On top of a robot's turning neck, this part carries the motor that nods the head. Taking the point where the nod axis crosses the neck axis as datum, the neck's flange lies 50 mm below, 48 mm across, with a 24 mm pilot and four M4 threads on a 38 mm circle; the worm gearbox's face lies 27 mm to the left, with an 11.8 mm boss on the nod axis and M4 threads on a 28 mm square, and has to be lowered in from above; a separate cheek plate for the far pivot stands 27 mm to the right; and a neck cover hangs from two M4 points 38 mm ahead and behind, under the flange's level. A bowl of 73.5 mm inner radius surrounds it all, a 65 N push on the forehead bends it with 16 N m, and 40 are needed a year.

The neck offers a level face and the gearbox an upright one, so the part is an angle: a floor and one cheek, laser-cut from 3 mm mild steel and bent once. The far cheek is welded on in a jig, which lines its pivot hole up with the motor better than a second bend would. Zinc plating follows.

The cheek's hole for the gearbox boss is a slot 12 mm wide and open at the top, so the motor drops straight in; four screws then hold it.

The floor has a 24.2 mm hole for the neck's pilot. Two ears of 16 mm width reach 46 mm forward and back for the cover's screws, and stay inside the bowl, which is 54 mm in radius at that height.

The push acts along the cheek's 46 mm width. At the lower pair of gearbox screws, its weakest level, about 830 mm³ remain, so even one cheek alone would see only 19 MPa. The floor is softer, since it twists between the neck's flange and the cheek; that gap is 3 mm at its narrowest, and its stress is still to be tested.

The model, in build123d:

```python
"""Yoke. Built about the pitch axis. The worm gearbox drops into the slot of the left cheek."""

import math
from build123d import *

PITCH_Z = 1325
FLANGE_PCD = 38
PILOT_D = 24
YOKE_Z, YOKE_X, YOKE_T, NECK_BOSS_Y = 1275, 27, 3, 38
WORM_SQUARE = 28
METRIC = {3: (0.5, 2.5, 3.4), 4: (0.7, 3.3, 4.5), 5: (0.8, 4.2, 5.5), 6: (1, 5, 6.6), 8: (1.25, 6.8, 9), 10: (1.5, 8.5, 11)}


def sin(a):
    return math.sin(math.radians(a))


def cos(a):
    return math.cos(math.radians(a))


def polar(d, angles):
    return [(d / 2 * cos(a), d / 2 * sin(a)) for a in angles]


def square(side, x=0):
    return [(x + u * side / 2, v * side / 2) for u in (-1, 1) for v in (-1, 1)]


CROSS = (45, 135, 225, 315)


def rods(places, d, start, end, mode=Mode.ADD):
    """A cylinder along the z axis of each place, from start to end."""
    add([p * Pos(0, 0, start) * Solid.make_cylinder(d / 2, end - start) for p in places], mode=mode)


def bores(places, d, start, end):
    rods(places, d, start, end, Mode.SUBTRACT)


def at(points, z=0):
    return [Pos(x, y, z) for x, y in points]


def disc(points, d, mode=Mode.SUBTRACT):
    """Circles in a sketch."""
    with Locations(*points):
        Circle(d / 2, mode=mode)


def folded(points, t):
    """The section of a sheet whose middle runs through points, bent square at a radius of one thickness."""
    line = Wire.make_polygon(points, close=False)
    line = line.fillet_2d(1.5 * t, [v for v in line.vertices() if (v.X, v.Y) not in (tuple(points[0]), tuple(points[-1]))])
    sides = [[], []]
    for edge in line.order_edges():
        for side, way in zip(sides, (t / 2, -t / 2)):
            p = [edge @ u + Vector((edge % u).Y, -(edge % u).X) * way for u in (0, 0.5, 1)]
            side.append((Edge.make_line(p[0], p[2]) if edge.geom_type == GeomType.LINE else Edge.make_three_point_arc(*p), p))
    ends = [Edge.make_line(sides[0][k][1][k], sides[1][k][1][k]) for k in (0, -1)]
    return Face(Wire([e for side in sides for e, _ in side] + ends))


FLANGE_SCREWS = polar(FLANGE_PCD, CROSS)
WORM_SCREWS = square(WORM_SQUARE)
NECK_BOSSES = [(0, -NECK_BOSS_Y), (0, NECK_BOSS_Y)]

t, floor = YOKE_T, YOKE_Z - PITCH_Z
with BuildPart() as part:
    extrude(Plane.XZ * folded([(YOKE_X + t / 2, 22), (YOKE_X + t / 2, floor + t / 2), (-YOKE_X, floor + t / 2)], t), 23, both=True)
    fillet(part.edges().filter_by(Axis.X).group_by(Axis.Z)[-1], 5)
    with BuildSketch(Plane.XY.offset(floor)):
        SlotCenterToCenter(2 * NECK_BOSS_Y, 16, rotation=90)
    extrude(amount=t)
    bores([Location()], PILOT_D + 0.2, floor, floor + t)
    bores(at(FLANGE_SCREWS + NECK_BOSSES), METRIC[4][2], floor, floor + t)
    with BuildSketch(Plane.YZ):
        with Locations((0, 20)):
            SlotCenterToCenter(40, 12, rotation=90)
        disc(WORM_SCREWS, METRIC[4][2], Mode.ADD)
    extrude(amount=40, mode=Mode.SUBTRACT)

result = part.part
```
